- We need 80 of these a year: the upright pivot on which one finger's carrier swings 10° each way, on the back plate of a hand exoskeleton.
- Plate: ABS, 3 mm thick, with a 2.7 mm hole countersunk from below for an M2.5 × 8 screw.
- Carrier: nylon, with a 4.0 mm reamed bore that runs from 1.0 to 11.5 mm above the plate. An M2.5 × 5 pan-head screw from above must keep it on without pinching it.
- When the finger is pushed up, the carrier presses down 6 mm behind the pivot's axis, at 1.0 mm height.
- Load: 20 N upward at the index tip, about 130 mm ahead of the axis; or 20 N upward at each of the middle finger's two straps at once, about 80 and 109 mm ahead.
- Worn indoors, near sweat, with no lubrication.

The bore allows a stem of only 3.9 mm, and an M2.5 thread hollows it out. At the fingertip, 20 N makes 20 × 0.13 = 2.6 N m at the post. The foot's rim takes part of it, and the stem's stress is estimated at 430 MPa, still to be tested. That rules out 6061, which yields near 275 MPa; 7075-T6 yields near 480. The margin is small, and the middle finger's two straps overrun it: they make 20 × (0.080 + 0.109) = 3.78 N m, which with the same share on the rim means 430 × 3.78 / 2.6 = 625 MPa.

A post of 7075-T6 would miss its load: its stem would be stressed 30% beyond yield and would bend. So the post is of 17-4PH stainless steel, aged to H900, which yields near 1170 MPa. That is enough for so slim a stem: its section modulus is 4.84 mm³, so even with no help from the rim it would see 3780 / 4.84 = 780 MPa.

The foot is the weak spot. It hands the stem's moment on to the plate, at worst through its rear edge alone: 3780 / 6 = 630 N, 4.05 mm behind the stem's surface. Beside the stem the foot is 11.3 mm wide and 1 mm thick, a section modulus of 1.89 mm³, so with no help from the carrier's rear contact it would see 630 × 4.05 / 1.89 = 1350 MPa, beyond even this steel's yield. With the estimated share it sees 1350 × 625 / 780 = 1080 MPa, only 8% below yield. So load one steel post, in its plate and carrier, to 3.78 N m before the rest are made. If its foot stays bent, the foot must be thicker, and the carrier and the stem's end raised by as much. Until that test the foot is 1 mm thick, which is all the room that the carrier leaves under it.

It is a plain turned shape. The foot is 12 mm across and 1 mm thick, so it spreads the clamp load on the soft plate and its rim lies under the carrier's rear contact. The stem ends at 11.6 mm, 0.1 mm above the carrier, so the top screw seats on metal and the carrier stays free.

One thread right through serves both screws, whose ends stay 1.6 mm apart. The aged steel, at about 40 HRC, gives the nylon a wear-resistant surface to run on and needs no anodising.

The part in CadQuery (millimetres):

```python
"""Spread post, of 17-4PH stainless steel aged to H900. Tapped through, for its two screws."""

import cadquery as cq

RUNNING_FIT = 0.1
LEAD = 0.3  # lead-in chamfers and broken edges
POST_BORE = 4
POST_SCREW = 2.5
POST_FOOT_D, POST_FOOT, POST_LENGTH = 12, 1, 11.6
POST_D = POST_BORE - RUNNING_FIT


def stepped(foot_d, foot, top_d, length, lead=LEAD):
    """A wide foot and a narrow top with a lead-in."""
    return (
        cq.Workplane("XY")
        .circle(foot_d / 2)
        .extrude(foot)
        .faces(">Z")
        .workplane()
        .circle(top_d / 2)
        .extrude(length - foot)
        .faces(">Z")
        .edges()
        .chamfer(lead)
    )


result = (
    stepped(POST_FOOT_D, POST_FOOT, POST_D, POST_LENGTH)
    .faces(">Z")
    .workplane()
    .hole(POST_SCREW)
)
```
